Some customers want a robot's waist to turn less than a full circle, and bolt stops to its fixed base. This part rides on the turning frame and runs into them, from either side. It hangs under a flat iron deck 55 mm thick, whose underside is 385 mm above the base's mounting face, at a radius of about 420 mm from the waist's axis. It must stay outside a radius of 370 mm and above a height of 240 mm to clear what stands on the base. The drive can push with 11 kN m, and in a crash at full speed the turning robot brings 9 kJ. We need 600 a year.

At 420 mm the drive's 11 kN m becomes 26 kN on one end of the part. A plain block takes that easily: on an end face of 40 × 55 mm it is 12 MPa. So the block is sawn from mild steel flat bar, 170 mm long in the direction of travel, drilled and painted. It reaches down to 330 mm, well above the limit.

Two 17.5 mm holes, 110 mm apart, take M16 screws of class 12.9 up into the deck, with hardened washers under their heads. The long pitch resists tipping when an end is hit low down. A crash at full speed sets the screws' size. Two M10 screws of class 8.8 would bear the drive's push, but they shear off at about 28 kN each, and over their 10 mm of thickness they take up 0.6 kJ at most, not 9 kJ.

Against a bare stop the M16 screws would shear off too, after 3.7 kJ at most. So the customers' stops must each carry a crush piece that yields over 120 mm at 120 kN, and the fitting instructions must say so. That takes up 14.4 kJ, enough for the crash and the 3.1 kJ that the drive adds meanwhile. The block's end then bears 55 MPa. The screws' friction won't hold 120 kN, so the block shifts onto their shanks. Each then carries 60 kN in shear, about 380 MPa on its thread; it would break at about 730 MPa. After such a hit the screws and the crush piece should be renewed.

Of the frame's designer we ask two M16 threads in the deck, 40 mm deep and 110 mm apart, for screws 90 mm long.

CAD program (CadQuery, mm):

```python
"""Stop block. It lies along x, from the middle of one end; its top, at z = 27.5, goes against the deck."""

import cadquery as cq

CLEAR = {4: 4.5, 5: 5.5, 6: 6.6, 8: 9, 10: 11, 12: 13.5, 16: 17.5, 20: 22, 24: 25}

BUMPER = (40, 170, 55)
BUMPER_PITCH = 110

width = BUMPER[0]
height = BUMPER[2]
length = BUMPER[1]

result = (
    cq.Workplane("YZ")
    .rect(width, height)
    .extrude(length)
    .copyWorkplane(cq.Workplane("XY", origin=(length / 2, 0, height / 2)))
    .rarray(BUMPER_PITCH, 1, 2, 1)
    .hole(CLEAR[16])  # for M16 of class 12.9, which bear a crash
)
```
